- Carries 20 small air valves in a control box, so that they can be piped on the bench and put in together.
- Datum: the middle of the box's floor; x across, y up. The inside is 297 x 382 mm. Hoses need about 30 mm free at top and bottom.
- Four M6 posts clamp the part to the floor, on 266 x 274 mm.
- Each valve's foot is 4.5 mm thick and takes two M5 x 10 screws, at its x ± the figure in brackets:
  - y = 141 and -122: x = ±31, ±93 (24)
  - y = 100: x = ±92 (33), 0 (36)
  - y = 40: x = -92 (36), 0 and 92 (38)
  - y = -20: x = ±92 (38), 0 (33)
  - y = -80: x = -92 and 0 (38), 92 (33)
- The screws can't be reached from behind.
- Load: a few kilograms of valves. Dry, indoors.
- 150 a year.

With 40 valve screws and no access from behind, the plate itself must hold the threads. It is 6 mm aluminium 5052-H32, laser cut and then tapped M5. An M5 x 10 screw passes the 4.5 mm foot and has 5.5 mm left, so it fills the thread and still doesn't touch the box's floor.

The plate measures 288 x 315 mm. That leaves 4.5 mm at each side, enough to drop it in past the box's folded corners, and about 33 mm at top and bottom for hoses. The corners are rounded by 8 mm.

Four 6.6 mm holes fit the M6 posts, so the whole set of valves comes out when the posts are undone. The laser places every hole in one setting, which matters more than the plate's strength: the valves weigh only a few kilograms. Bare aluminium is fine in a dry box.

The part in build123d (millimetres):

```python
"""Mounting plate."""

from build123d import *

BOX_W = 300
BOX_H = 385
MOUNT_T = 6
BOX_POSTS = (266, 274)
LOGIC = (36, 28, 32)
VALVES = {  # on the mounting plates: place; width, length and height of the body; knob; ports with their tubes, where + marks a second socket of the same port
    "head": {
        "Check valve": ((-70, 20), (72, 32, 32), 0, "in:12 out:12"),
        "Head manifold": ((20, 120), (140, 32, 32), 0, "mast:10 arm:8 in:12 booster:12 brake:6 tank:8"),
        "Lift booster": ((70, -50), (70, 70, 70), 0, "in:12 pilot:4 out:12 exhaust:12"),
        "Lowering throttle": ((-70, 72), (44, 32, 50), 0, "in:12"),
        "Load sensor": ((-70, -40), (54, 48, 45), 25, "cylinder:4 in:4 out:4"),
        "Pilot monitor": ((-70, -105), (72, 48, 45), 25, "sense:4 sense+:4 in:4 block:4 brake:4 sensor:4"),
        "Brake pilot valve": ((70, 45), (60, 32, 40), 0, "in:6 pilot:4 elbow:6 slew:6")},
    "tool": {
        "Load memory": ((-31, 141), LOGIC, 0, "reset:4 loaded:4 in:4 set:4 set+:4 empty:4"),
        "Vacuum guard": ((31, 141), LOGIC, 0, "proven:4 empty:4 out:4 proven+:4"),
        "Set-down valve": ((-93, 141), LOGIC, 0, "out:4 command:4 landed:4"),
        "Alarm check valve": ((93, 141), LOGIC, 0, "out:4 tank:4 in:4"),
        "No-load regulator": ((92, 100), (54, 48, 45), 35, "in:6 out:6"),
        "Selector valve": ((0, 100), (60, 48, 40), 0, "empty:6 gauge:4 settle:4 out:4 pilot:4 loaded:4"),
        "Load limiter": ((-92, 100), (54, 48, 45), 25, "in:4 out:4"),
        "Release valve": ((-92, 40), (60, 48, 40), 0, "out:6 grip:4 release:4 left:4 right:4 alarm:4 in:6 memory:4"),
        "Tool manifold": ((92, 40), (64, 48, 30), 0, "load:4 run:8 stations:4 monitor:4 release:6 gauge:4 alarm:4 in:8 memory:4 empty:6"),
        "Ejector": ((0, 40), (64, 32, 35), 0, "left:8 in:6 right:8"),
        "Left vacuum valve": ((-92, -20), (64, 48, 40), 0, "cups:8 cups+:8 reservoir:8 ejector:8 pilot:4 alarm:4"),
        "Right vacuum valve": ((92, -20), (64, 48, 40), 0, "cups:8 cups+:8 reservoir:8 ejector:8 pilot:4 alarm:4"),
        "Vacuum alarm": ((0, -20), (54, 32, 40), 0, "left:4 in:4 gauge:4 right:4 mute:4"),
        "Tilt valve": ((-92, -80), (64, 48, 40), 0, "rod-1:8 cap-1:8 rod-2:8 cap-2:8 up:4 down:4 in:8"),
        "Run valve": ((0, -80), (64, 48, 40), 0, "tilt:8 hold:4 lever:4 arm:4 in:8 pilot:4"),
        "Supply monitor": ((92, -80), (54, 48, 45), 25, "out:4 in:4 sense:4"),
        "Grip pulse valve": ((-93, -122), LOGIC, 0, "in:4 out:4"),
        "Two-hand valve": ((-31, -122), LOGIC, 0, "left:4 left+:4 start:4 out:4 out+:4"),
        "Start valve": ((31, -122), LOGIC, 0, "start+:4 start:4 out:4 hold:4"),
        "Hold valve": ((93, -122), LOGIC, 0, "out:4 run:4 safe:4")}}
MAX = (Align.CENTER, Align.CENTER, Align.MAX)
UP = Location()


def square_of(w, h, z=0, face=UP):
    return [Pos(sx * w / 2, sy * h / 2, z) * face for sx in (-1, 1) for sy in (-1, 1)]


def drill(places, d, depth):
    """Holes go into the work along each place's -z, as its screw does."""
    with Locations(*places):
        Cylinder(d / 2, depth, align=MAX, mode=Mode.SUBTRACT)


def pierce(points, d, t):
    drill([Pos(x, y, t) for x, y in points], d, t)


def block(place, w, h, length, r=0):
    with BuildSketch(Plane(place)) as sketch:
        RectangleRounded(w, h, r) if r else Rectangle(w, h)
    extrude(sketch.sketch, length, dir=place.z_axis.direction)


def valve_screws(valves):
    return [(x + way * (w / 2 + 6), y) for (x, y), (w, _, _), _, _ in valves for way in (-1, 1)]


def mounting_plate(body):
    block(UP, BOX_W - 12, BOX_H - 70, MOUNT_T, 8)
    drill(square_of(*BOX_POSTS, MOUNT_T), 6.6, MOUNT_T)
    pierce(valve_screws(VALVES[body].values()), 5, MOUNT_T)


with BuildPart() as part:
    mounting_plate("tool")

result = part.part
```
